Each wheel of a tracked mower runs on two sealed ball bearings, whose outer faces are 114 mm apart on an axle with 20 mm journals, and stands between steel walls that are 142 mm apart. A ring on each journal must fill the space from bearing to wall, with 1 mm of play in all so that the wheel can be slipped in, before an M12 bolt in the axle's end pulls the wall tight with about 25 kN. The bearing's inner ring is 32 mm across where its seal begins, mud and water get everywhere, and at 20 a machine the maker needs 6,000 a year.

The length follows from the stack: (142 - 1 - 114) / 2 = 13.5 mm. The bore is 20.2 mm, an easy slip fit on the journal.

The outside diameter is the real choice. It must press only on the bearing's inner ring, and 27 mm stays 2.5 mm inside the seal all round. One outer edge has a 1 mm chamfer, so the smaller face runs from 20.2 to 25 mm and has 170 mm². The bolt's 25 kN makes 147 MPa there, which a mild steel wall stands.

At 6,000 a year, seconds on the lathe count. The collar is turned from bar in free-cutting steel, which drills and cuts fast, then tumbled and zinc plated against the wet.

CAD program (build123d, mm):

```python
"""Axle collar."""

from build123d import *

BEARING_BORE = 20
HUB_HALF = 57
AXLE_D = 26
BEAM_W = 150
BEAM_T = 4
WHEEL_GAP = BEAM_W - 2 * BEAM_T
WHEEL_PLAY = 1  # for the fold's scatter and the coat; the axle bolts draw the walls in
COLLAR_L = (WHEEL_GAP - WHEEL_PLAY) / 2 - HUB_HALF


def contour(plane, corners):
    """A polygon through corners (u, v); a third number rounds that corner."""
    with BuildSketch(plane) as sketch:
        Polygon(*[c[:2] for c in corners], align=None)
        for u, v, r in (c for c in corners if len(c) == 3):
            fillet(sketch.vertices().sort_by_distance((u, v, 0))[0], r)
    return sketch.sketch


def turned(profile):
    """Half section through (radius, z) points, to revolve about Z."""
    return contour(Plane.XZ, profile)


COLLAR_R = (AXLE_D + 1) / 2
COLLAR = [(COLLAR_R, 0), (COLLAR_R, COLLAR_L - 1), (COLLAR_R - 1, COLLAR_L)], BEARING_BORE + 0.2


def flanged_bush(profile, bore):
    with BuildPart() as piece:
        revolve(turned([*profile, (bore / 2, profile[-1][1]), (bore / 2, 0)]), Axis.Z)
    return piece.part


result = flanged_bush(*COLLAR)
```
